A servo motor's power plug arrives from the shaft end, while its leads come up through the top of the housing. This part turns the corner and carries the receptacle. Measure from the centre of its seat on the housing.

- Seat: flat, bare metal, 41.4 square, with four M3 threads on a 31.8 square. The lead slot, 14 x 11, centres 9 mm behind zero.
- An earth screw stands 2 mm in front of zero, 6 high with its lug; the lug's barrel reaches 9 mm to one side.
- Receptacle: flange 41 square, four M3 screws on a 31.8 square, rear barrel 31.75 x 11.5 on a gasket 0.8 thick when squeezed. Its contacts reach 15 behind the flange. The middle one and the top two carry 300 V; the others are for earth and 24 V, or spare.
- Room: 71 mm above the seat.

The joint must keep out cutting fluid to IP65 and earth the part. The motor is already assembled when this goes on, so every screw must be reachable from outside. 3,000 a year.

A hollow corner piece with thin walls suits pressure die casting in A380. One slide through the foot forms the lead room, a second from the front forms the mouth, and foot and front are then faced.

The receptacle's axis lies 34.5 above the seat, so the part ends at 55. The mouth is 32.2 across for the 31.75 barrel. Behind the barrel its lower half is only about 21 wide, to pass between the notches over the foot screws. A spare contact at the side stands within 1 mm of the metal there, and must never carry 300 V. The lead room is 16 wide, with a bay 30 wide across it where the earth lug sticks out.

The foot needs both a seal and metal contact. A cross-shaped pocket 1.5 deep takes a 2 mm gasket, squeezed by 25%, and leaves a bare pad under each screw.

The elbow's body overhangs the two front foot screws. Notches in both sides expose them, with roofs that slope up and outward to let in a ball-end driver leaning 20°.

The part in CadQuery (millimetres):

```python
"""Power elbow."""

from math import radians, tan
import cadquery as cq

CAST_DRAFT = 2
DIE_STOCK = 0.6
DIE_DRAFT = 1
HOUSING_W = 139
FOOT_SEAT_DEPTH = 0.5
POWER_W = 41
POWER_R = 4
POWER_HOLES = 31.8
POWER_Y = 103.5
FOOT_GASKET_GAP = 1.5
CHANNEL_W = 25
CHANNEL_L = 38
CHANNEL_R = 3.5
ELBOW_FRONT = 27
ELBOW_BACK = 7.5
ELBOW_W = 39
ELBOW_H = 54
ELBOW_R = 2.5
FOOT_T, FACE_T, SPINE_W, SPINE_BACK, SPINE_R = 7, 4.5, 23, 18.5, 6
NOTCH_W, NOTCH_X, NOTCH_KNEE, NOTCH_H = 7, 12.6, 21.5, 31.5
ROOM_W, ROOM_L, ROOM_H, BAY_W, BAY_L, BAY_Y = 16, 30, 51, 30, 12, -2
MOUTH_D, MOUTH_DEPTH, MOUTH_W, MOUTH_ARM, CORE_PIN_D, CORE_PIN_L = 32.2, 11.2, 21, 25, 2.4, 8
ELBOW_THREAD = 3
FACE_DEPTH = 9
ELBOW_Y = HOUSING_W / 2 - FOOT_SEAT_DEPTH
POWER_H = POWER_Y - ELBOW_Y
TAP_DRILL = {2.5: 2.05, 3: 2.5, 4: 3.3, 6: 5, 8: 6.8}
CLEAR = {2.5: 2.8, 3: 3.4, 4: 4.5, 6: 6.6}
CHIP_ROOM = 0.5  # a blind hole is drilled this many diameters past its thread


def lean(height, draft=CAST_DRAFT):
    return height * tan(radians(draft))


def rounded_rect(width, length, radius):
    return cq.Sketch().rect(width, length).vertices().fillet(radius)


def elbow_block(width, y0, y1, z0, z1):
    """A block drafted to both sides of the parting plane X = 0."""
    return (
        cq.Workplane("YZ")
        .center((y0 + y1) / 2, (z0 + z1) / 2)
        .rect(y1 - y0, z1 - z0)
        .extrude(width / 2, both=True, taper=DIE_DRAFT)
    )


def round_sides(block, edge_r, along=None):
    """Round the outer edges of a drafted block."""
    return block.faces("<X or >X").edges(along).fillet(edge_r)


def elbow_room():
    """The room for the leads, drawn by a slide through the foot."""
    room = cq.Workplane("XY")
    for width, length, y in ((ROOM_W, ROOM_L, 0), (BAY_W, BAY_L, BAY_Y)):
        room = room.union(
            cq.Workplane("XY", origin=(0, y, -2 * DIE_STOCK))
            .placeSketch(rounded_rect(width, length, ELBOW_R))
            .extrude(ROOM_H + 2 * DIE_STOCK, taper=DIE_DRAFT)
        )
    return room


def elbow_mouth():
    """The opening behind the receptacle and the leads of its screw holes, drawn by a slide from the front."""
    start = 2 * DIE_STOCK
    front = -ELBOW_FRONT - start
    length, r, ledge = start + ELBOW_FRONT + BAY_Y - BAY_L / 2 + 2, MOUTH_D / 2 - 0.3, NOTCH_H + 2.5 - POWER_H
    mouth = (
        cq.Workplane("XZ", origin=(0, front, POWER_H))
        .circle(MOUTH_D / 2 + lean(start + MOUTH_DEPTH))
        .extrude(-(start + MOUTH_DEPTH), taper=CAST_DRAFT)
    )
    for width, bottom, top in ((MOUTH_W, -r, ledge + 5), (2 * r, ledge, MOUTH_ARM / 2), (MOUTH_ARM, ledge + 1, r)):  # narrow between the notches, wide above them
        mouth = mouth.union(
            cq.Workplane("XZ", origin=(0, front, POWER_H + (bottom + top) / 2))
            .placeSketch(rounded_rect(width, top - bottom, ELBOW_R / 2))
            .extrude(-length, taper=DIE_DRAFT)
        )
    pins = (
        cq.Workplane("XZ", origin=(0, front, POWER_H))
        .rarray(POWER_HOLES, POWER_HOLES, 2, 2)
        .circle(CORE_PIN_D / 2)
        .extrude(-CORE_PIN_L, taper=CAST_DRAFT)
    )
    return mouth.union(pins)


def elbow_blank():
    half, face, sole, chin = POWER_W / 2, -ELBOW_FRONT - DIE_STOCK, -DIE_STOCK - lean(POWER_W / 2, DIE_DRAFT), POWER_H - POWER_W / 2
    face -= lean(half, DIE_DRAFT)
    reach = half - NOTCH_X + 1
    draft, rise = lean(reach, DIE_DRAFT), (NOTCH_H - NOTCH_KNEE) * reach / (ELBOW_W / 2 - NOTCH_X)

    foot = round_sides(elbow_block(POWER_W, -half, half, sole, FOOT_T + 0.3), POWER_R - 1, "|Z")
    plate = round_sides(elbow_block(POWER_W, face, FACE_T - ELBOW_FRONT, chin, chin + POWER_W), POWER_R, "|Y")
    body = round_sides(
        elbow_block(ELBOW_W, 1 - ELBOW_FRONT, ELBOW_BACK, chin + 1, ELBOW_H)
        .union(elbow_block(ELBOW_W, 1.5 - half, ELBOW_BACK, 1, ELBOW_H)),
        ELBOW_R,
    )
    spine = round_sides(
        cq.Workplane("YZ")
        .moveTo(0, 1)
        .lineTo(SPINE_BACK, 1)
        .lineTo(SPINE_BACK, ELBOW_H - SPINE_R)
        .tangentArcPoint((SPINE_BACK - SPINE_R, ELBOW_H), relative=False)
        .lineTo(0, ELBOW_H)
        .close()
        .extrude(SPINE_W / 2, both=True, taper=DIE_DRAFT),
        ELBOW_R - 0.5,
    )

    # notches over the front screws; their roofs slope under the receptacle, and let in a ball-end driver that leans 20 degrees
    notch = (
        cq.Workplane("YZ", origin=(NOTCH_X, 0, 0))
        .center(-POWER_HOLES / 2, (FOOT_T + NOTCH_KNEE) / 2)
        .rect(NOTCH_W, NOTCH_KNEE - FOOT_T)
        .workplane(offset=reach)
        .center(0, (rise - draft) / 2)
        .rect(NOTCH_W + 2 * draft, NOTCH_KNEE + rise - FOOT_T + draft)
        .loft(ruled=True)
    )
    return foot.union(plate).union(body).union(spine).cut(notch).cut(notch.mirror("YZ"))


def channel():
    """The crossed channel in the sole."""
    along = cq.Workplane("XY").placeSketch(rounded_rect(CHANNEL_W, CHANNEL_L, CHANNEL_R)).extrude(FOOT_GASKET_GAP)
    across = cq.Workplane("XY").placeSketch(rounded_rect(CHANNEL_L, CHANNEL_W, CHANNEL_R)).extrude(FOOT_GASKET_GAP)
    return along.union(across)


def face_holes(diameter, depth):
    """Blind holes for the screws of the receptacle."""
    return (
        cq.Workplane("XZ", origin=(0, -ELBOW_FRONT, POWER_H))
        .rarray(POWER_HOLES, POWER_HOLES, 2, 2)
        .circle(diameter / 2)
        .extrude(-depth)
    )


# the foot is machined flat at Z = 0 and the face at Y = -ELBOW_FRONT
machined = (
    cq.Workplane("XY")
    .box(2 * POWER_W, 2 * POWER_W, 2 * POWER_W, centered=(True, False, False))
    .translate((0, -ELBOW_FRONT, 0))
)
foot_holes = (
    cq.Workplane("XY")
    .rarray(POWER_HOLES, POWER_HOLES, 2, 2)
    .circle(CLEAR[ELBOW_THREAD] / 2)
    .extrude(FOOT_T + 1)
)

result = (
    elbow_blank()
    .cut(elbow_room())
    .cut(elbow_mouth())
    .intersect(machined)
    .cut(channel())
    .cut(foot_holes)
    .cut(face_holes(ELBOW_THREAD, FACE_DEPTH))
    .cut(face_holes(TAP_DRILL[ELBOW_THREAD], FACE_DEPTH + CHIP_ROOM * ELBOW_THREAD))
)
```
